This is the face to which users of a 210 kg robot arm bolt their tools, so it must follow ISO 9409-1-125-6-M10: 160 mm outside, an 80 mm centring recess, six M10 threads and a 10 mm dowel hole on a 125 mm circle. On its other side it sits on the output of the last reducer, which offers a 50 mm spigot 6 mm high and twelve M8 threads on a 104 mm circle, the first at 15 degrees from a tool thread. The reducer's case bears a zero mark, which at the axis's zero lies 150 degrees anticlockwise from the dowel hole, seen from the tool. The tool face may stand at most 25 mm ahead of the reducer. It passes 800 N m, 2,000 at peak, and tools are changed often. 3,000 a year.

Two bolt circles only 10.5 mm apart in radius have to share one disc. The given 15 degree offset sets each M8 between the tool threads, with 5.7 mm of steel between an M8 counterbore and its nearest M10 thread.

The disc is 22 mm thick. The M8 heads sink 9 mm, 1 mm below the tool face, and clamp on 13 mm. The M10 threads go right through, so they have the full 22 mm for frequent tool changes. C45 keeps these threads sound, where aluminium would wear.

At the peak the joint holds by friction: twelve M8 of class 12.9 with about 29 kN each, at 0.12 and 52 mm radius, give 2.2 kN m.

It is turned with a 50 mm bore for the spigot and the 80 mm recess 8 mm deep, then drilled, tapped and reamed in one set-up, so that dowel and threads agree. A small mark on the rim shows the axis's zero. It is drilled at -X in the program, 150 degrees anticlockwise from the dowel hole, seen from the tool, so it lines up with the case's mark when the axis is there; at +Y it would stand 90 degrees off. The finish is blackened.

The part in CadQuery (millimetres):

```python
"""Tool flange. The tool face is on z = 0, and the side on the reducer at z = -22."""

import math
import cadquery as cq

CLEAR = {3: 3.4, 4: 4.5, 5: 5.5, 6: 6.6, 8: 9, 10: 11, 12: 13.5, 16: 17.5, 20: 24}

FLANGE_REACH = 235
DOWEL = (10, 24)
J6_OUTPUT = 45
J6_FACE = -168
FLANGE_T = FLANGE_REACH + J6_FACE - J6_OUTPUT
FLANGE_D, BORE_D = 160, 50  # ISO 9409-1-125-6-M10
RECESS_D, RECESS_DEPTH = 80, 8
EDGE = 1
CARRIER_CIRCLE = 104
TOOL_CIRCLE = 125
FLANGE_PIN_ANGLE = 30


def drill(d, depth):
    """A drill bit with a conical tip, its mouth on z = 0."""
    r = d / 2
    return (
        cq.Workplane("XZ")
        .polyline([(0, 1), (r, 1), (r, -depth), (0, -depth - 0.36 * r)])
        .close()
        .revolve(360, (0, 0), (0, 1))
    )


outer, bore, recess = FLANGE_D / 2, BORE_D / 2, RECESS_D / 2

# turned body with its edges chamfered
flange = (
    cq.Workplane("XZ")
    .polyline(
        [
            (outer - EDGE, -FLANGE_T),
            (outer, -FLANGE_T + EDGE),
            (outer, -EDGE),
            (outer - EDGE, 0),
            (recess + EDGE, 0),
            (recess, -EDGE),
            (recess, -RECESS_DEPTH),
            (bore + EDGE, -RECESS_DEPTH),
            (bore, -RECESS_DEPTH - EDGE),
            (bore, -FLANGE_T + EDGE),
            (bore + EDGE, -FLANGE_T),
        ]
    )
    .close()
    .revolve(360, (0, 0), (0, 1))
)

# carrier bolts, then tool bolts
flange = (
    flange.copyWorkplane(cq.Workplane("XY"))
    .polarArray(CARRIER_CIRCLE / 2, 15, 360, 12)
    .cboreHole(CLEAR[8], 15, 9)
    .copyWorkplane(cq.Workplane("XY"))
    .polarArray(TOOL_CIRCLE / 2, 0, 360, 6)
    .hole(10)
)

# dowel
pin_angle = math.radians(FLANGE_PIN_ANGLE)
dowel = drill(DOWEL[0], 12).translate(
    (TOOL_CIRCLE / 2 * math.cos(pin_angle), TOOL_CIRCLE / 2 * math.sin(pin_angle), 0)
)

# in line with the case's mark at the axis's zero
zero_mark = drill(3, 2).rotate((0, 0, 0), (0, 1, 0), -90).translate((-outer, 0, 5 - FLANGE_T))

result = flange.cut(dowel).cut(zero_mark)
```
